A bought bronze worm wheel, bored 45 mm with a 6 mm keyway and 16 wide, has to drive the output shaft of a robot arm's pitch joint. The shaft offers a hexagon 20.94 mm across flats and 23.5 mm long. Its shoulder at one end and a 27 mm spacer ring at the other stand 24 mm apart, with the wheel midway. Torque reaches 100 Nm in both directions, the joint is greased and closed, and 40 hubs are needed a year.

The hub fills the 24 mm between shoulder and spacer, so it is held endways without parts of its own. It is turned from 7075, and the hexagon is broached through.

On the six flats, 100 Nm gives 6 × 100,000 / (23.5 × 21²) = 58 MPa, far below the alloy's yield of about 500. A hexagon also leaves the hub evenly thick: 4.4 mm remains between its corners and the 33 mm end bosses.

The rim is 45.05 mm, a press fit in the wheel, with a 49 mm flange as a stop. The press fit centres the wheel, and a 6 × 6 × 16 key secures the torque if the fit should creep. The key alone would take 100,000 / 22.5 = 4.4 kN, or 79 MPa on its 3.5 mm deep flank in the hub. In the wheel only 2.5 mm of its height bears, which gives 4,444 / (2.5 × 16) = 111 MPa, still below the cast bronze's yield of about 180. The key's seat in the hub is open toward the side from which the wheel is pressed on, so retaining compound keeps the key from walking out. The hub is clear anodised, with its seats masked.

CAD program (build123d, mm):

```python
"""Joint hub."""

import math
from functools import partial
from build123d import *

WHEEL_W = 16
JOINT_HEX = 21
RIM_D = 45
RIM_PRESS = 0.05
KEY_DEPTH = {3: 1.8, 4: 2.5, 6: 3.5}  # DIN 6885: depth in the shaft by the key's height
LEAD_IN = 0.5


def polar(r, angle, centre=(0, 0)):
    return centre[0] + r * math.cos(math.radians(angle)), centre[1] + r * math.sin(math.radians(angle))


def bolt_circle(d, count, start=0, centre=(0, 0)):
    return [polar(d / 2, start + 360 * k / count, centre) for k in range(count)]


def outline(points):
    turn = sum(a[0] * b[1] - a[1] * b[0] for a, b in zip(points, points[1:] + points[:1]))
    with BuildSketch() as sketch:
        Polygon(*(points if turn > 0 else points[::-1]), align=None)
    return sketch.sketch


def slot(a, b, width):
    with BuildSketch() as sketch:
        SlotCenterPoint(((a[0] + b[0]) / 2, (a[1] + b[1]) / 2), b, width)
    return sketch.sketch


AXES = {"X": Vector(1, 0, 0), "Y": Vector(0, 1, 0), "Z": Vector(0, 0, 1)}


def spot(point, at, axis):
    u, v = point
    return Vector({"X": (at, u, v), "Y": (u, at, v), "Z": (u, v, at)}[axis])


def facing(point, at, way=1, axis="Z"):
    """A place on a face across the axis, with its Z along (way = 1) or against (way = -1) that axis."""
    return Plane(spot(point, at, axis), x_dir=AXES["Y" if axis == "X" else "X"], z_dir=AXES[axis] * way).location


def pad(sketch, start, end, axis="Z", mode=Mode.ADD):
    place = facing((0, 0), start, -1 if axis == "Y" else 1, axis)
    extrude((place * sketch).faces(), end - start, dir=AXES[axis], mode=mode)


pocket = partial(pad, mode=Mode.SUBTRACT)


def spun(profile):
    """A solid of revolution about Z from corners (diameter, z) or (diameter, z, chamfer)."""
    corners = [Vector(p[0] / 2, 0, p[1]) for p in profile]
    points = []
    for k, (corner, given) in enumerate(zip(corners, profile)):
        neighbours = corners[k - 1], corners[(k + 1) % len(corners)]
        points += [corner + (n - corner).normalized() * given[2] for n in neighbours] if len(given) > 2 else [corner]
    return Solid.revolve(Face(Wire.make_polygon(points)), 360, Axis.Z)


def turned(*profile):
    add(spun(profile))


def keyseat(d, key, middle, open_end=0, side=1):
    """A keyseat on that side of X in a shaft along Z; key is (width, height, length). It may run out of the shaft's end, toward +Z (1) or -Z (-1)."""
    w, h, length = key
    half = (length if key in SQUARE_ENDED else length - w) / 2
    ends = [(0, middle + s * (half + 6 * (s == open_end))) for s in (-1, 1)]
    pocket(slot(*ends, w), side * (d / 2 - KEY_DEPTH[h]), side * (d / 2 + 2 * abs(open_end)), "X")


def wheel_hub(d, width, boss, half, across):
    """A worm wheel is pressed on over its key, against the flange; a hexagon drives the shaft."""
    rim, d = width / 2, d + RIM_PRESS
    turned((0, -half), (boss, -half, 0.5), (boss, -rim - 2), (d + 4, -rim - 2), (d + 4, -rim), (d, -rim), (d, rim, LEAD_IN), (boss, rim), (boss, half, 0.5), (0, half))
    keyseat(d, RIM_KEY, rim - RIM_KEY[2] / 2, 1)
    pocket(hexagon(across), -half, half)


def hexagon(across):
    return outline(bolt_circle(across / math.cos(math.pi / 6), 6))


SQUARE_ENDED = HUB_KEY, AXLE_KEY, RIM_KEY, GEAR_KEY = (6, 4, 10), (6, 6, 22), (6, 6, 16), (3, 3, 14)  # DIN 6885 B, which bears over its whole length

with BuildPart() as hub:
    wheel_hub(RIM_D, WHEEL_W, 33, 12, JOINT_HEX)

result = hub.part
```
